- Eight M6 cap screws hold a robot's aluminium wrist casting to a reducer. This piece lies under their heads and protects the casting.
- Screws: equally spaced on a 48 mm circle, heads 10 mm across, holes in the casting 6.6 mm. Each clamps with about 15 kN.
- The casting bears 150 MPa under the heads without settling.
- It lies on a machined seat of 61 mm diameter, and is put in through a 62 mm bore.
- Grease all round. The joint passes 204 N m at its peak, by friction, so the clamping must last.
- 300 a year.

Straight on the casting, each head would press with 15 kN on 44 mm², or 340 MPa. The aluminium would settle and the friction joint would lose its grip.

A steel ring 2 mm thick spreads the load at about 45°, from 10 to 14 mm across. The band is 12 mm wide and trims that circle to about 110 mm². That is 15 kN on 110 mm², or 136 MPa, under the 150 allowed. S355 takes the pressure of the heads themselves.

One ring replaces eight loose washers, which could drop into the gear room during assembly. It measures 60 mm outside, to pass the bore and lie in its seat, and 36 mm inside. That puts the screw circle in the middle of the band, with 2.7 mm of steel on each side of the 6.6 mm holes and every head fully supported.

It is flat, so the laser cuts it complete. Tumbling takes off the burrs, which would otherwise hold it off the seat.

The model, in build123d:

```python
"""Screw ring."""

import math
from collections import namedtuple
from build123d import *

LEAD_IN = 0.5     # chamfer at seats and spigots
PITCH = {3: 0.5, 4: 0.7, 5: 0.8, 6: 1.0, 8: 1.25, 10: 1.5, 12: 1.75, 32: 1.5}
TAP_DRILL = {3: 2.5, 4: 3.3, 5: 4.2, 6: 5.0, 8: 6.8, 10: 8.5, 12: 10.2, 32: 30.5}
CLEAR = {3: 3.4, 4: 4.5, 5: 5.5, 6: 6.6, 8: 9, 10: 11, 12: 13.5}
ADD = Mode.ADD
CUT = Mode.SUBTRACT
APART = Mode.PRIVATE


def level(axis, at):
    return {"X": Plane.YZ.offset(at), "Y": Plane.XZ.offset(-at), "Z": Plane.XY.offset(at)}[axis]


def spot(axis, uv, at):
    return Vector({"X": (at, uv[0], uv[1]), "Y": (uv[0], at, uv[1]), "Z": (uv[0], uv[1], at)}[axis])


def way(axis, sign=1):
    return spot(axis, (0, 0), math.copysign(1, sign))


def polar(r, angle, centre=(0, 0)):
    return centre[0] + r * math.cos(math.radians(angle)), centre[1] + r * math.sin(math.radians(angle))


def circle_of(count, d, first=0, centre=(0, 0)):
    return [polar(d / 2, first + 360 * k / count, centre) for k in range(count)]


def tangents(circles):
    """The arcs (start, middle, end) of a band laid anticlockwise round circles (u, v, r); r < 0 is a hollow corner, 0 a sharp one."""
    normals = []
    for (u, v, r), (u2, v2, r2) in zip(circles, circles[1:] + circles[:1]):
        normals.append(math.degrees(math.atan2(v2 - v, u2 - u) - math.acos((r - r2) / math.hypot(u2 - u, v2 - v))))
    arcs = []
    for (u, v, r), a, b in zip(circles, normals[-1:] + normals, normals):
        sweep = (b - a) % 360 if r > 0 else -((a - b) % 360)
        arcs.append([polar(r, a + sweep * f, (u, v)) for f in (0, 0.5, 1)])
    return arcs


def outline(circles, grow=0):
    """The face inside that band."""
    if len(circles) == 1:
        return Face(Wire.make_circle(circles[0][2] + grow, Plane((*circles[0][:2], 0))))
    arcs, edges = tangents([(u, v, r + grow) for u, v, r in circles]), []
    for arc, after in zip(arcs, arcs[1:] + arcs[:1]):
        if math.dist(arc[0], arc[1]) > 1e-6:
            edges.append(Edge.make_three_point_arc(*arc))
        edges.append(Edge.make_line(arc[2], after[0]))
    return Face(Wire(edges))


def corners(points):
    """Circles for an anticlockwise polygon of (u, v) or (u, v, corner radius)."""
    out = []
    for a, p, b in zip(points[-1:] + points, points, points[1:] + points[:1]):
        r = p[2] if len(p) > 2 else 0
        back, on = ((Vector(*q[:2]) - Vector(*p[:2])).normalized() for q in (a, b))
        c = Vector(*p[:2]) + (back + on) * (r / abs(on.cross(back).Z) if r else 0)
        out.append((c.X, c.Y, math.copysign(r, on.cross(back).Z)))
    return out


def prism(axis, circles, a, b, mode=ADD, grow=0):
    """An outline extruded from level a to level b."""
    return extrude(level(axis, a) * outline(circles, grow), abs(b - a), dir=way(axis, b - a), mode=mode)


def turned(axis, profile, centre=(0, 0), mode=ADD):
    """A profile of (radius, level) or (radius, level, corner radius), revolved."""
    if sum(p[0] * q[1] - q[0] * p[1] for p, q in zip(profile, profile[1:] + profile[:1])) < 0:
        profile = profile[::-1]
    origin, out = spot(axis, centre, 0), spot(axis, (0, 1), 0)
    section = Plane(origin, out, out.cross(way(axis))) * outline(corners(profile))
    return revolve(section, Axis(origin, way(axis)), mode=mode)


TAP_RUN_OUT = 3   # pitches drilled past a blind thread
POINT = math.tan(math.radians(20))   # length of a 140 degree drill point, to its radius


def cutters(c):
    """What a cut takes away."""
    if c.kind in ("face", "pocket"):
        return [prism(c.axis, c.spots, c.top, c.end, APART).rotate(Axis.X, c.roll)]
    down, r = math.copysign(1, c.end - c.top), c.d / 2
    profile = [(0, c.top), (r, c.top), (r, c.end), (0, c.end)]
    if c.kind == "tap":
        core, floor = TAP_DRILL[c.d] / 2, c.end + down * TAP_RUN_OUT * PITCH[c.d]
        profile[3:] = [(core, c.end), (core, floor), (0, floor + down * core * POINT)]
    if c.kind == "ream":
        profile[2:] = [(r, c.end + down), (0, c.end + down * (1 + r * POINT))]
    if c.kind in ("seat", "ream"):
        profile[1:2] = [(r + LEAD_IN, c.top), (r, c.top + down * LEAD_IN)]
    tool = turned(c.axis, profile, mode=APART).solid()
    return [tool.moved(Rot(c.roll, 0, 0) * Pos(spot(c.axis, p, 0))) for p in c.spots]


def machine(cuts):
    """Faces and bores first, then the holes."""
    for holes in (False, True):
        tools = [tool for c in cuts if (c.kind not in ("face", "pocket", "bore", "seat")) == holes for tool in cutters(c)]
        if tools:
            add(tools, mode=CUT)


def disc(d, centre=(0, 0)):
    return [(*centre, d / 2)]


Wave = namedtuple("Wave", "flange_d flange spigot_d rear body_d body hub_d face circle screws out_circle out_screws ratio cup_r first", defaults=[0])
WAVE_5 = Wave(107, (-10, 0), 70, -14, 86, 16, 64, 24, 96, 10, 48, 8, 100, 28)         # size 25


def wave_output_spots(unit):
    return circle_of(unit.out_screws, unit.out_circle)


SCREW_RING = (36, 60, 2)
Flat = namedtuple("Flat", "thickness outline windows cuts", defaults=[()])


def holes(d, spots):
    return [disc(d, p) for p in spots]


SCREW_RING_FLAT = Flat(SCREW_RING[2], disc(SCREW_RING[1]), [disc(SCREW_RING[0]), *holes(CLEAR[6], wave_output_spots(WAVE_5))])
piece = SCREW_RING_FLAT
edge = 0

with BuildPart() as p:
    with BuildSketch():
        add(outline(piece.outline))
        add([outline(w) for w in piece.windows], mode=CUT)
    extrude(amount=piece.thickness)
    if edge:
        fillet(p.faces().sort_by(Axis.Z)[-1].outer_wire().edges(), edge)
    machine(piece.cuts)

result = p.part
```
